Four of these hold a small drone's lower plate 18.6 mm above the ground, each directly under a motor; that makes 2,000 a year. Measured from the motor's axis on the plate's flat underside, four M2 screws sit on a 12 mm circle, with Ø3.8 heads and 2 mm of length to spare for this part. A spinning Ø3 shaft ends 0.1 mm inside the plate on the axis. Toward the craft's centre, midway between two screws, three Ø1.5 leads come down 6.2 to 6.6 mm from the axis, spread 1.6 mm to either side. A hard landing gives 16 N along the part and about 8 N sideways at the ground.

The part is light, takes knocks and is needed by the thousand, so it is moulded in glass-filled nylon.

The flange is 2 mm thick, as the screws allow, and has four lobes 5 mm wide. The leads come down between two of them. The stem starts at Ø7.2 with a 0.4 mm blend, which just fits inside the 8.2 mm between opposite screw heads, and tapers to Ø5 at the ground.

It is hollow from the plate's side. That keeps the wall near 1.6 mm so that it cools evenly, and gives the shaft's end free space. The tip is closed, 2 mm thick and rounded. The taper is nearly 4° inside and out, so the part leaves a plain two-part mould.

Sideways, the root sees 8 N × 16.6 mm × 3.6 / 120 mm⁴ = 4 MPa. Moulding sets the wall, not strength.

The part in OpenSCAD (millimetres):

```openscad
// Leg.

$fn = 96;

LEG_H = 18.6;
M2_CLEAR = 2.2;
LEG_FLANGE_T = 2;
LEG_LOBE = 5;
LEG_ROOT = 7.2;
LEG_TIP = 5;
LEG_WALL = 1.5;
LEG_BLEND = 0.4;
FOOT_PCD = 12;
FOOT_LOBE = 4;
FOOT_HUB = 9.2;
FOOT_BLEND = 1.7;

STEM_H = LEG_H - LEG_FLANGE_T;
SLOPE = (LEG_ROOT - LEG_TIP) / 2 / STEM_H;
TAPER = atan(SLOPE);
eps = 0.01;

// Points on an arc about c, from bearing a to bearing b.
function arc(c, r, a, b, steps = 24) =
    [for (i = [0:steps]) let (t = a + (b - a) * i / steps) c + r * [cos(t), sin(t)]];

// The rounded upper corner of a taper with radius root at z = 0.
function tip_arc(root, r) =
    arc([root - (STEM_H - r) * SLOPE - r / cos(TAPER), STEM_H - r], r, TAPER, 90);

module foot_outline(lobe = FOOT_LOBE) {
    // The inside corners carry the radius that a cutter leaves.
    offset(r = -FOOT_BLEND) offset(delta = FOOT_BLEND) {
        for (bearing = [45, 135])
            rotate(bearing) hull()
                for (side = [-1, 1])
                    translate([side * (FOOT_PCD - 0.2) / 2, 0]) circle(d = lobe);
        circle(d = FOOT_HUB);
    }
}

module stem() {
    root_x = LEG_ROOT / 2 - LEG_BLEND * SLOPE + LEG_BLEND / cos(TAPER);
    rotate_extrude()
        polygon(concat(
            [[0, -eps], [root_x, -eps]],
            arc([root_x, LEG_BLEND], LEG_BLEND, 270, 180 + TAPER),
            tip_arc(LEG_ROOT / 2, LEG_WALL),
            [[0, STEM_H]]
        ));
}

module bore() {
    root = LEG_ROOT / 2 - LEG_WALL;
    rotate_extrude()
        polygon(concat(
            [[0, -eps], [root + eps * SLOPE, -eps]],
            tip_arc(root, LEG_BLEND),
            [[0, STEM_H]]
        ));
}

// The motor's screws hold its flange, whose face is z = 0; the hollow stem points up.
module leg() {
    difference() {
        union() {
            linear_extrude(LEG_FLANGE_T)
                difference() {
                    foot_outline(LEG_LOBE);
                    for (bearing = [45:90:315])
                        rotate(bearing) translate([FOOT_PCD / 2, 0]) circle(d = M2_CLEAR);
                }
            translate([0, 0, LEG_FLANGE_T]) stem();
        }
        bore();
    }
}

leg();
```
